- A fixed sleeve on which a track wheel turns, under water and without grease.
- Datum: chassis wall on the axle, t outward, in mm.
- Inside it: a hollow plastic stub, 22 across at t 3, tapering 0.6 degrees a side to its end at t 29.3.
- Round the stub's foot: a collar, 29.2 inside, 34 outside and 3 high, with two opposite slots 5.2 wide.
- Outside it: an acetal wheel hub from t 5 to 29, bored 28.3 at t 5 and tapering 0.6 degrees a side.
- A 34 mm disc closes the stub's end at t 29.3.
- Radial load up to 150 N at a stall; normally 24 rpm. It must not turn with the wheel.
- Chlorine, salt and fine sand.
- Four per robot: 240,000 a year.

Water is the only lubricant, so the material must slide on acetal and not swell. HDPE does both and moulds cheaply. The pressure is low: 150 N / (27.7 x 24 mm) = 0.23 MPa.

The journal measures 28 mm at t 5 and shares the hub's taper, so the play stays at 0.3 mm along its whole length. The bore follows the stub with 0.28 mm of play. That leaves a wall of nearly 2.9 mm all the way, which cools evenly, and both tapers serve as mould draft.

Two lugs, 5 mm wide, drop into the collar's slots and stop the bush turning. A 1.8 mm flange rests on the collar and takes the wheel's inward thrust. The bush ends level with the stub at t 29.3, so the disc shuts it in and the hub keeps 0.5 mm of end play.

CAD program (build123d, mm):

```python
"""Wheel bush. Polyethylene journal that a wheel turns on; two lugs key it to the chassis."""

import math
from build123d import *

DRAFT, BOSS_DRAFT = 0.6, 1  # degrees on moulded walls, and on bosses and stems
SLOPE, BOSS_SLOPE = (math.tan(math.radians(angle)) for angle in (DRAFT, BOSS_DRAFT))
GAP = 0.3  # between mouldings that meet without touching
HUB_D, HUB_T, JOURNAL_D = 34, (5, 29), 28
STUB_D, STUB_PAD_T = 22, 3


def rounded(points, closed=True):
    """A wire through (x, y, z, corner) points, each corner blended over its length."""
    spots = [Vector(*p[:3]) for p in points]
    toward = lambda k, j: spots[k] + (spots[j % len(spots)] - spots[k]).normalized() * points[k][3]
    ends = [(toward(k, k - 1), toward(k, k + 1)) for k in range(len(spots))]
    edges = []
    for k, (start, end) in enumerate(ends):
        if points[k][3]:
            edges.append(Edge.make_bezier(start, spots[k], end))
        if closed or k < len(spots) - 1:
            edges.append(Edge.make_line(end, ends[(k + 1) % len(ends)][0]))
    return Wire(edges)


def outline(points, z=0.0):
    """A closed wire at height z through (x, y) or (x, y, corner) points."""
    return rounded([(p[0], p[1], z, p[2] if len(p) > 2 else 0) for p in points])


def tapered(*wires):
    return Solid.make_loft(list(wires), ruled=True)


def frame(x0, x1, y0, y1, z, r=0.0):
    """A rectangle at height z. r: its corner radius, or one for the corners at x0 and one for those at x1."""
    face = Face(Wire.make_polygon([(x0, y0, z), (x1, y0, z), (x1, y1, z), (x0, y1, z)]))
    for x, radius in zip((x0, x1), r if isinstance(r, tuple) else (r, r)):
        if radius > 0:
            face = face.fillet_2d(radius, [v for v in face.vertices() if abs(v.X - x) < 1e-6])
    return face.outer_wire()


def block(x0, x1, y0, y1, z0, z1, r=0.0, draft=0.0):
    """A block of these sizes at z0 that narrows toward z1 by the draft."""
    (x0, x1), (y0, y1), less = sorted((x0, x1)), sorted((y0, y1)), abs(z1 - z0) * math.tan(math.radians(draft))
    if not draft:
        return Solid.extrude(Face(frame(x0, x1, y0, y1, z0, r)), (0, 0, z1 - z0))
    smaller = tuple(k and k - less for k in (r if isinstance(r, tuple) else (r, r)))
    return tapered(frame(x0, x1, y0, y1, z0, r), frame(x0 + less, x1 - less, y0 + less, y1 - less, z1, smaller))


def turned(profile):
    """The (radius, z) outline turned about z."""
    return Solid.revolve(Face(Plane.XZ * outline(profile)), 360, Axis.Z)


def around(shape, count, start=0.0):
    return [Rot(0, 0, start + 360 * k / count) * shape for k in range(count)]


def journal_r(t):
    return JOURNAL_D / 2 - SLOPE * (t - HUB_T[0])


def stub_d(t):
    return STUB_D - 2 * SLOPE * (t - STUB_PAD_T)


LUG_W, DISC_T = 5, HUB_T[1] + GAP

tip, flange = journal_r(DISC_T), HUB_T[0] - 0.2
with BuildPart() as bush:
    add(turned([(stub_d(STUB_PAD_T) / 2 + 0.5, STUB_PAD_T), (HUB_D / 2, STUB_PAD_T), (HUB_D / 2, flange), (journal_r(flange), flange), (tip, DISC_T - 0.6), (tip - 0.6, DISC_T),
                (stub_d(DISC_T) / 2 + 0.14, DISC_T), (stub_d(STUB_PAD_T) / 2 + 0.14, STUB_PAD_T + 0.5)]))
    add(around(block(13, 16, -LUG_W / 2, LUG_W / 2, 0.6, STUB_PAD_T), 2))

result = bush.part
```
